A holding brake 60 mm across stands partly inside this spacer, which closes a servo motor's body between the rear shield and the encoder housing, 23 mm apart. At each joint face a neighbour enters with a 76 mm spigot 5 mm long that carries an O-ring, and with a 3 mm dowel 8 mm to the right of (seen from the front) and 41 mm below the axis standing out up to 3.5 mm; four M4 screws pass through at 17.5 and 39.5 mm from the centre planes, and cooling air crosses from duct to duct in the corners of the 90 mm square neighbours. On top, a terminal box needs an 18 × 9 mm passage at 10 mm from the front joint face for plugged leads and two M3 screws at 7 mm, 12.5 mm either side of the middle; the part bears little but the screws' clamping force, must keep out dust and spray, and is needed 2,000 times a year.

Nearly everything here runs straight through: bore, air ducts and screw ports. A sawn length of 6063 extrusion gives all of it without cores or draft, so only the bore, end faces, dowel holes and top holes are left to machine.

The bore is 76 mm throughout, with a 20° lead-in at each end for the O-rings. It serves both spigots and leaves 8 mm round the brake.

The lead slot is centred at 10 mm with its 9 mm side along the shaft, so it spans 5.5 to 14.5 mm. The front spigot ends at 5 mm and the rear one starts at 18 mm; neither covers the slot. The M3 threads beside it are blind, 5.5 mm deep, so they make no leak into the bore.

Dowel holes are 3.1 mm wide and 4 mm deep: they set the angle and leave centring to the spigots.

The part in build123d (millimetres):

```python
"""Brake housing.

z runs to the rear from the front joint face, on the shaft's axis; y is up.
Places named ..._X are measured from the motor's flange face, 133 mm ahead of that joint face.
"""

from math import cos, radians, sin, tan
from build123d import *

FLANGE, CORNER = 90, 4
FRONT_L, HOUSING_L, REAR_L, BAY_L = 24, 86, 23, 23
HOUSING_X = FRONT_L
REAR_X = HOUSING_X + HOUSING_L
BAY_X = REAR_X + REAR_L
SWING = 126  # clears the corners
SEAM_D = 119.6  # beyond it each joint face is chamfered, so that the seams are notched at the corners
BAND_W, BAND_H = 46, 0.7
TUBE_D = 81
DUCT_WALL, RAW_BORE = 2, 72.6
PORT, PORT_D = (17.5, 39.5), 4.5  # eight screw ports
REGISTER_D = 76
DOWEL = (-8, -41)
DOWEL_SLIP = 3.1
DOWEL_ROOM = 4
BOX_SCREW_Y, BOX_SCREW_XS, BOX_THREAD = 12.5, (71, 140), 5.5  # of the terminal box's two pairs of screws, the one at 140 enters this part
SIGNAL_WAY_X = 143
WAY_L = 18
WAY_W = 9
PITCH = {2.5: 0.45, 3: 0.5, 4: 0.7, 6: 1}
DOWN = (Align.CENTER, Align.CENTER, Align.MAX)


def turned(point, angle):
    """A point turned about the origin; a corner radius behind it is kept."""
    x, y, *radius = point
    c, s = cos(radians(angle)), sin(radians(angle))
    return (x * c - y * s, x * s + y * c, *radius)


def around(point, count, start=0):
    return [turned(point, start + 360 * k / count) for k in range(count)]


def lean(height, angle):
    """What a drafted face loses over a height."""
    return height * tan(radians(angle))


TIE_PORTS = around(PORT, 4)
REAR_PORTS = around((-PORT[0], PORT[1]), 4)


def outline(corners):
    """A polygon; a corner given as (x, y, radius) is rounded."""
    area = sum(a[0] * b[1] - b[0] * a[1] for a, b in zip(corners, corners[1:] + corners[:1]))
    with BuildSketch() as sketch:
        Polygon(*[corner[:2] for corner in (corners if area > 0 else corners[::-1])], align=None)
        for x, y, *radius in corners:
            if radius:
                fillet(sketch.vertices().sort_by_distance((x, y, 0))[0], radius[0])
    return sketch.sketch


def section(corners):
    """The half section of a round feature, from corners (diameter, z)."""
    return Plane.XZ * outline([(d / 2, *rest) for d, *rest in corners])


def bore_section(contour):
    """The same, closed along the axis."""
    return section([(0, contour[0][1]), *contour, (0, contour[-1][1])])


def lead_way(wider=0, rotation=0):
    with BuildSketch() as sketch:
        SlotOverall(WAY_L + wider, WAY_W + wider, rotation=rotation)
    return sketch.sketch


def drill_depth(size, thread):
    """Depth at full diameter of the core hole under a blind thread."""
    return thread + 2 * PITCH[size]


def drilled_hole(d, depth):
    """A blind hole from z = 0 downward, with the point of a 140 degree drill."""
    with BuildPart() as hole:
        revolve(section([(0, 0), (d, 0), (d, -depth), (0, -depth - lean(d / 2, 20))]), Axis.Z)
    return hole.part


def tapped_hole(size, thread):
    with BuildPart() as hole:
        add(drilled_hole(size - PITCH[size], drill_depth(size, thread)))
        Cylinder(size / 2, thread, align=DOWN)
    return hole.part


def from_front(points, z=0):
    """Places for holes that enter a face which looks toward the flange."""
    return [Location((x, y, z), (180, 0, 0)) for x, y in points]


def from_rear(points, z):
    return [Location((x, y, z)) for x, y in points]


def from_top(points):
    """Places (across, along) for holes that enter the top of the body."""
    return [Location((x, FLANGE / 2, z), (-90, 0, 0)) for x, z in points]


def seam_contour(face, way):
    """The chamfer on the corners of a joint face that looks that way."""
    return [(SEAM_D, face), (SEAM_D + 4, face - 2 * way), (SWING, face - 2 * way)]


def seam_cut(face, way):
    return section([*seam_contour(face, way), (SWING, face)])


def housing_profile():
    """The extrusion from which stator housing and brake housing are cut."""
    half, band = FLANGE / 2, BAND_W / 2
    low, end = half - BAND_H, half - CORNER + BAND_H
    side = [(half, band - BAND_H, 0.5), (low, band, 0.5), (low, end - BAND_H, 1)]
    side = [(x, -y, r) for x, y, r in reversed(side)] + side
    far, cut = low - DUCT_WALL, low - DUCT_WALL - CORNER / 2
    with BuildSketch() as duct:
        add(outline([(band, band), (far, band), (far, cut), (cut, far), (band, far)]))
        Circle(TUBE_D / 2, mode=Mode.SUBTRACT)
        fillet(duct.vertices(), 1)
    with BuildSketch() as profile:
        add(outline([turned(p, 90 * k) for k in range(4) for p in side]))
        Circle(RAW_BORE / 2, mode=Mode.SUBTRACT)
        with PolarLocations(0, 4):
            add(duct.sketch, mode=Mode.SUBTRACT)
        with Locations(*TIE_PORTS, *REAR_PORTS):
            Circle(PORT_D / 2, mode=Mode.SUBTRACT)
    return profile.sketch


def register_contour(face, way, depth, d=REGISTER_D):
    """A bore for a spigot or the stator, with a 20 degree lead-in for the O-ring."""
    return [(d + 2 * lean(1, 20), face), (d, face + way), (d, face + way * depth)]


BAY_FRONT_BORE = register_contour(0, 1, BAY_L)
BAY_REAR_BORE = register_contour(BAY_L, -1, 2)

with BuildPart() as housing:
    extrude(housing_profile(), BAY_L)
    for face, way in ((0, -1), (BAY_L, 1)):
        revolve(seam_cut(face, way), Axis.Z, mode=Mode.SUBTRACT)
    for contour in (BAY_FRONT_BORE, BAY_REAR_BORE):
        revolve(bore_section(contour), Axis.Z, mode=Mode.SUBTRACT)
    with Locations(*from_front([DOWEL]), *from_rear([DOWEL], BAY_L)):
        add(drilled_hole(DOWEL_SLIP, DOWEL_ROOM), mode=Mode.SUBTRACT)
    # Way for the brake and encoder leads and threads under the terminal box
    with BuildSketch(*from_top([(0, SIGNAL_WAY_X - BAY_X)])):
        add(lead_way())
    extrude(amount=-FLANGE / 4, mode=Mode.SUBTRACT)
    with Locations(*from_top([(side * BOX_SCREW_Y, BOX_SCREW_XS[1] - BAY_X) for side in (-1, 1)])):
        add(tapped_hole(3, BOX_THREAD), mode=Mode.SUBTRACT)

result = housing.part
```
